Background: if the control fails, a robot's forearm must run against something solid before its linkage jams. A pin standing out of the forearm's side, in a polyurethane sleeve, does this.

Requirements:
- The forearm is an aluminium casting. It offers a solid round boss, 44 mm outside, in which a blind hole up to 60 mm deep can be bored to suit the pin.
- The sleeve is 50 mm outside and 60 mm long, and covers the pin from 11 to 71 mm out from the forearm's face. Its bore is ordered to grip the pin.
- Iron lugs meet the sleeve between 56 and 71 mm out, with 9 kN across the pin. On another stop, 16 kN is spread between 11 and 53 mm out.
- Impacts add to these loads, by an amount still to be measured.
- The pin must stay in place without service.
- 300 a year; dust and splashes.

This is a cantilever. The worst case is 9 kN centred 63.5 mm from the forearm's face, or 570 N m at the root. A 30 mm pin sees 570,000 / 2,650 = 215 MPa. A 25 mm pin would see 370 MPa, which leaves much less for impacts. A thicker one would thin both the sleeve, now 10 mm, and the boss, now 7 mm round the hole.

42CrMo4 gives the strength in reserve. The pin is a turned bar, 124 mm long: 52 mm in the forearm and 72 mm outside, so it ends 1 mm past the sleeve. It has no shoulder or groove to raise the stress at the root, only the shallow vent flat described below.

It is turned to 30.04 mm for a press fit in a 30 mm bore. The long seat keeps the pressure on the aluminium to about 80 MPa, even under the 16 kN. Chamfers of 1.5 mm at both ends lead it into the bore and the sleeve over it. Blackening protects the surface.

A fully round pin would leave the air in the blind hole no way out. Pressed home, it would squeeze that air some 300 times, to about 300 bar, which pushes back with 21 kN and can drive the pin out again. So a flat 0.5 mm deep runs along one side, from the inner end to 55 mm, which is 3 mm past the forearm's face. It is 7.7 mm wide, and takes about 8% of the seat's grip. The flat is turned toward the elbow's axis, where the lugs' load hardly stresses the pin, and its mouth is closed with sealant after pressing.

CAD program (OpenSCAD, mm):

```openscad
// Stop pin. z runs outward from its inner end, on the floor of the forearm's hole; the forearm's face lies at z = 52. x points to the elbow's axis.

$fn = 96;

eps = 0.01;
PRESS = 0.02;  // on the diameter of a pressed seat; this pin takes twice as much, as it sits in aluminium
STOP_PIN_D = 30;
STOP_PIN_Y = [-21, 103];
STOP_PIN_VENT = [0.5, 55];  // depth and end of the flat that lets the air out of the blind hole; its mouth is sealed after pressing

STOP_PIN_LONG = STOP_PIN_Y[1] - STOP_PIN_Y[0];
STOP_PIN_LEAD = 1.5;
STOP_PIN_R = STOP_PIN_D / 2 + PRESS;
STOP_PIN = [
    [0, 0],
    [STOP_PIN_R - STOP_PIN_LEAD, 0],
    [STOP_PIN_R, STOP_PIN_LEAD],
    [STOP_PIN_R, STOP_PIN_LONG - STOP_PIN_LEAD],
    [STOP_PIN_R - STOP_PIN_LEAD, STOP_PIN_LONG],
    [0, STOP_PIN_LONG]
];

module stop_pin() {
    difference() {
        rotate_extrude() polygon(STOP_PIN);
        translate([STOP_PIN_R - STOP_PIN_VENT[0], -STOP_PIN_D / 2, -eps])
            cube([STOP_PIN_D, STOP_PIN_D, STOP_PIN_VENT[1] + eps]);
    }
}

stop_pin();
```
